This is the fixed skin at one rear corner of a transfer cart, between the removable rear panel and the corner post; 60 are needed a year. Positions are from the cart's centre plane, the floor and the rear face. The panel's edge is at 749 mm and wants a 2 mm gap. The corner post, 20 mm square, begins at 980. Backing post and sill stand 5 mm in from the rear face, and the sill's underside is at 80. The deck's top is at 600 and its plate ends 40 mm in. The side skirt's top rim is also 40 mm wide and meets this one at the corner, with edges rounded R12. A fitter must turn a 19 mm hexagon with a socket spanner, about 28 mm across. It lies 305 mm inside, on a line square to the rear face at 892 across and 458 high. Expect knocks and scraped paint.

The skin fills the 5 mm in front of the backing post, so it is 5 mm S235: thick enough for knocks and easy to weld to post, sill and deck. It is laser-cut with a single fold.

It runs from 751 to 980 mm across and from 80 to 600 high. The fold turns the top into a 40 mm rim that meets the deck plate. An inside radius of 7 mm gives the R12 outside that the neighbours have. At the corner the rim is cut at 45 degrees, so that it meets the side skirt's rim in a mitre.

The spanner's hole is 32 mm, 2 mm clear all round the socket, and is cut in the flat blank with the outline. It needs no lid, since only a spanner has business there.

The part in OpenSCAD (millimetres):

```openscad
// Rear corner skirt. A socket spanner passes its hole and turns the steering's worm by hand

$fn = 96;
eps = 0.01;

WIDTH = 2000;
DECK_Z = 600;
SKIRT_Z = 80;
SKIRT_T = 5;
EDGE_R = 12;
RIM = 40;
POST = 20;
SEAM_X = 750;
SEAM_GAP = 2;
STEER_X = 750;
WORM_X = 142;
WORM_Z = 52;
SPANNER_HOLE_D = 32;
CROWN_Z = 375;
CROWN_T = 35;
CROWN_SPIGOT_H = 4;
SLEW_Z = CROWN_Z + CROWN_T - CROWN_SPIGOT_H;
SERVO_Z = SLEW_Z + WORM_Z;
SPANNER_HOLE = [STEER_X + WORM_X, SERVO_Z];

// Points around the centre of the fold, from angle a to angle b.
function fold(r, a, b) = [
    for (i = [0 : $fn / 4])
        let (t = a + (b - a) * i / ($fn / 4))
        [DECK_Z - EDGE_R + r * cos(t), EDGE_R + r * sin(t)]
];

// A length of skirt lying on its outer face, y up from the floor, with its folded rim.
module skirt_strip(start, end) {
    translate([start, 0, 0])
        rotate([90, 0, 90])
            linear_extrude(end - start)
                polygon(concat(
                    [[SKIRT_Z, 0]],
                    fold(EDGE_R, -90, 0),
                    [[DECK_Z, RIM], [DECK_Z - SKIRT_T, RIM]],
                    fold(EDGE_R - SKIRT_T, 0, -90),
                    [[SKIRT_Z, SKIRT_T]]
                ));
}

// What a rim loses where it meets the next one, at the body's corner x = corner.
module mitre(corner) {
    translate([0, DECK_Z + eps, 0])
        rotate([90, 0, 0])
            linear_extrude(DECK_Z + 2 * eps)
                polygon([
                    [corner - POST + eps, POST - eps],
                    [corner - POST + eps, RIM + eps],
                    [corner - RIM - eps, RIM + eps]
                ]);
}

module corner_skirt() {
    difference() {
        skirt_strip(SEAM_X + SEAM_GAP / 2, WIDTH / 2 - POST);
        mitre(WIDTH / 2);
    }
}

difference() {
    corner_skirt();
    translate([SPANNER_HOLE[0], SPANNER_HOLE[1], -eps])
        cylinder(d = SPANNER_HOLE_D, h = SKIRT_T + 2 * eps);
}
```
